The rudder horn of a model boat, with a 4 mm 20-tooth spline and a 2 mm screw, is turned by this gear, which must also turn the position sensor; 30,000 a year, greased, in a damp hull. Heights in mm from the gear end it rests on: the driving pinion (7 teeth, module 0.4, 25°, 3.8 across, axis 6.0 away) reaches from -0.3 to 3.1; the sensor's 1.2 shaft ends at 2.5 and has a flat, 0.35 from its axis, from 0.4 upward, which faces the pinion at mid-travel, as the sensor turns only 100° each way from there; the cover's ceiling is at 3.9 and its 4.17 bearing bore ends at 5.1, where the horn begins. It passes 0.11 N m and 11 N sideways, and must stop at 97° each way against two fixed shoulders, 38° to 63° either side of the pinion's direction, radius 2.65 to 5.4, undersides at 3.35, with a ceiling track at 4.1 between them.

One moulding does four jobs here: gear, bearing journal, spline and stop. Glass-filled PBT takes the 24 N on its teeth and grows little in damp air, so the 4.1 mm journal keeps its 0.07 mm of play.

There are 23 teeth on a 3.1 mm face. The gear only swings, so the side away from the pinion never meshes. There I fill a 40° sector and raise a lug on it to 3.95 mm, which overlaps the shoulders by 0.6 mm.

The socket goes 0.4 mm deeper than the sensor's shaft, so the gear rests on its proper seat and does not push on the sensor. A flat turns the shaft, and two ribs press it 0.05 mm against that flat, which takes out play.

The spline is 2.9 mm long with a rounded end that leads the horn on, and a 1.7 mm pilot for the screw. A pocket in the underside leaves a 1.3 mm web and evens out the walls.

CAD program (CadQuery, mm):

```python
"""Output gear."""

import math
import cadquery as cq

WALL = 1.0
PLAY = 0.05  # a side, where one piece sits in another
GAP = 0.1  # takes up the scatter of a moulding or board
LEAD_IN = 0.15  # chamfer of bores, pins and lips
TOWER_TOP = 24.6
COLLAR_H = 0.2
DECK_Z, DECK_T = 14.0, 0.8  # underside and thickness of the gear deck
MESHES = [(0.2, 9, 47), (0.2, 11, 49), (0.25, 11, 37), (0.4, 7, 23)]  # module, pinion, wheel
BACKLASH = 0.03  # of each mesh
PROFILES = [(20, 0.5, 0.9, 1.05, 0.3), (20, 0.5, 0.95, 1.15, 0.25), (25, 0.6, 0.83, 1.2, 0.15), (25, 0.4, 0.85, 1.15, 0.15)]
FACE = [0.8, 1.0, 2.0, 3.1]  # of the wheels of gears 1 to 3 and the output gear
END_FLOAT, FACE_GAP, TIP_GAP = 0.15, 0.3, 0.15  # of each stack of gears, from wheel to wheel, and from tooth tips to the case
PAD_H = 0.2
GEAR_Z = [DECK_Z + DECK_T + PAD_H + sum(FACE[:k]) + k * FACE_GAP for k in range(len(FACE))]  # undersides
RUNNING = 0.03
CRUSH_D, CRUSH, CRUSH_ANGLE = 0.4, 0.05, 130  # ribs that press the sensor's shaft against its flat
SOCKET_SPARE = 0.4  # beyond the end of the sensor's shaft and of its flat
WEB, RIM_W, WEB_HUB_D, WEB_DRAFT = 1.3, 1.7, 3.2, 4  # what the pocket in a thick wheel leaves
SPLINE_D, SPLINE_TOP, SPLINE_R = 4.0, 27.7, 0.7  # 4 mm micro servo spline
SPLINE_TEETH, SPLINE_DEPTH, HORN_PILOT, HORN_DEPTH = 20, 0.2, 1.7, 4.3  # for a 2 mm horn screw
JOURNAL_D, HUB_D = 4.1, 5.0
LUG_ANGLE = 40
LUG_TRACK = 0.2
POT_SHAFT = 1.2
POT_SHAFT_FLAT = 0.35
POT_FLAT_Z = 20.1
POT_SHAFT_TOP = 22.2


def flatted(d, flat):
    """A circle with a flat on its +x side."""
    y = math.sqrt((d / 2) ** 2 - flat**2)
    return cq.Workplane("XY").moveTo(flat, y).threePointArc((-d / 2, 0), (flat, -y)).close()


def sector(inner, outer, start, end):
    middle = (start + end) / 2
    return (
        cq.Workplane("XY")
        .moveTo(*polar(inner, start))
        .lineTo(*polar(outer, start))
        .threePointArc(polar(outer, middle), polar(outer, end))
        .lineTo(*polar(inner, end))
        .threePointArc(polar(inner, middle), polar(inner, start))
        .close()
    )


def polar(r, degrees):
    return r * math.cos(math.radians(degrees)), r * math.sin(math.radians(degrees))


def tip_radius(mesh, pinion):
    (module, small, large), (_, shift, small_tip, large_tip, _) = MESHES[mesh], PROFILES[mesh]
    return module * (small / 2 + shift + small_tip if pinion else large / 2 - shift + large_tip)


def teeth(mesh):
    """The involute outline of a mesh's wheel, with a tooth toward +x."""
    module, _, count = MESHES[mesh]
    degrees, shift, _, _, root_gap = PROFILES[mesh]
    alpha, pitch = math.radians(degrees), 360 / count
    base, tip = module * count / 2 * math.cos(alpha), tip_radius(mesh, False)
    root = module * (sum(MESHES[mesh][1:]) / 2 - root_gap) - tip_radius(mesh, True)
    thickness = math.pi / 2 - 2 * shift * math.tan(alpha) - BACKLASH / 2 / module
    involute = lambda angle: math.tan(angle) - angle
    pressure = lambda r: math.acos(min(base / r, 1))
    half = lambda r: math.degrees(thickness / count + involute(alpha) - involute(pressure(r)))
    # The root is one full round, tangent to both flanks at the radius heel
    heel = root
    for _ in range(20):
        gap = math.radians(pitch / 2 - half(heel))
        heel = root / math.cos(gap) + heel * math.tan(gap) * math.tan((math.pi / 2 - pressure(heel) - gap) / 2)
    radii = [heel + (tip - heel) * (k / 4) ** 1.5 for k in range(5)]
    outline = cq.Workplane("XY")
    for k in range(count):
        middle = k * pitch
        outline = (
            outline.spline([polar(r, middle - half(r)) for r in radii])
            .threePointArc(polar(tip, middle), polar(tip, middle + half(tip)))
            .spline([polar(r, middle + half(r)) for r in reversed(radii)])
            .threePointArc(polar(root, middle + pitch / 2), polar(heel, middle + pitch - half(heel)))
        )
    return outline.close()


def web_pocket(k):
    """A ring in a wheel's underside, cored out to even its walls."""
    depth = FACE[k] - WEB
    hub = cq.Workplane("XY").circle(WEB_HUB_D / 2).extrude(depth, taper=-WEB_DRAFT)
    return cq.Workplane("XY").circle(tip_radius(k, False) - RIM_W).extrude(depth, taper=WEB_DRAFT).cut(hub)


hub_top, spline_z, top = (z - GEAR_Z[3] for z in (TOWER_TOP - WALL - END_FLOAT, TOWER_TOP + COLLAR_H, SPLINE_TOP))
gear = (
    teeth(3)
    .extrude(FACE[3])
    .union(cq.Workplane("XY", origin=(0, 0, FACE[3])).circle(HUB_D / 2).extrude(hub_top - FACE[3]))
    .union(cq.Workplane("XY", origin=(0, 0, FACE[3])).circle(JOURNAL_D / 2).extrude(spline_z - FACE[3]))
)

# Stop lug, on the side that never meshes
for inner, height in ((WEB_HUB_D / 2 - GAP, hub_top), (HUB_D / 2 + 2 * TIP_GAP, hub_top + LUG_TRACK)):
    gear = gear.union(sector(inner, tip_radius(3, False), 180 - LUG_ANGLE / 2, 180 + LUG_ANGLE / 2).extrude(height))
gear = gear.cut(web_pocket(3))

# Spline, whose rounded end leads the horn on
spline = (
    cq.Workplane("XY", origin=(0, 0, spline_z))
    .polyline([polar(SPLINE_D / 2 - depth, (k + turn) * 360 / SPLINE_TEETH) for k in range(SPLINE_TEETH)
               for turn, depth in ((-0.14, 0), (0.14, 0), (0.42, SPLINE_DEPTH), (0.58, SPLINE_DEPTH))])
    .close()
    .extrude(top - spline_z)
)
x, z = SPLINE_D / 2 + PLAY - SPLINE_R, top + PLAY - SPLINE_R
rounding = (
    cq.Workplane("XZ")
    .moveTo(x, z + SPLINE_R)
    .threePointArc((x + SPLINE_R * math.sqrt(0.5), z + SPLINE_R * math.sqrt(0.5)), (x + SPLINE_R, z))
    .lineTo(x + 2 * SPLINE_R, z)
    .lineTo(x + 2 * SPLINE_R, z + 2 * SPLINE_R)
    .lineTo(x, z + 2 * SPLINE_R)
    .close()
    .revolve(360, (0, 0), (0, 1))
)
gear = gear.union(spline.cut(rounding))
gear = (
    gear.faces(">Z")
    .workplane(origin=(0, 0, top))
    .cskHole(HORN_PILOT, HORN_PILOT + 2 * LEAD_IN, 90, depth=HORN_DEPTH)
)

# Socket with a flat and two crush ribs. It is deeper than the sensor's shaft, so the gear seats on gear 2 and the deck takes the thrust
flat_z, floor = (z + SOCKET_SPARE - GEAR_Z[3] for z in (POT_FLAT_Z, POT_SHAFT_TOP))
gear = (
    gear.faces("<Z")
    .workplane(origin=(0, 0, 0))
    .cskHole(POT_SHAFT + RUNNING, POT_SHAFT + 2 * LEAD_IN, 90, depth=flat_z)
)
gear = gear.cut(flatted(POT_SHAFT + RUNNING, POT_SHAFT_FLAT).extrude(floor))
ribs = (
    cq.Workplane("XY", origin=(0, 0, 2 * LEAD_IN))
    .pushPoints([polar((POT_SHAFT + CRUSH_D) / 2 - CRUSH, side * CRUSH_ANGLE) for side in (-1, 1)])
    .circle(CRUSH_D / 2)
    .extrude(floor)
)

result = gear.union(ribs)
```
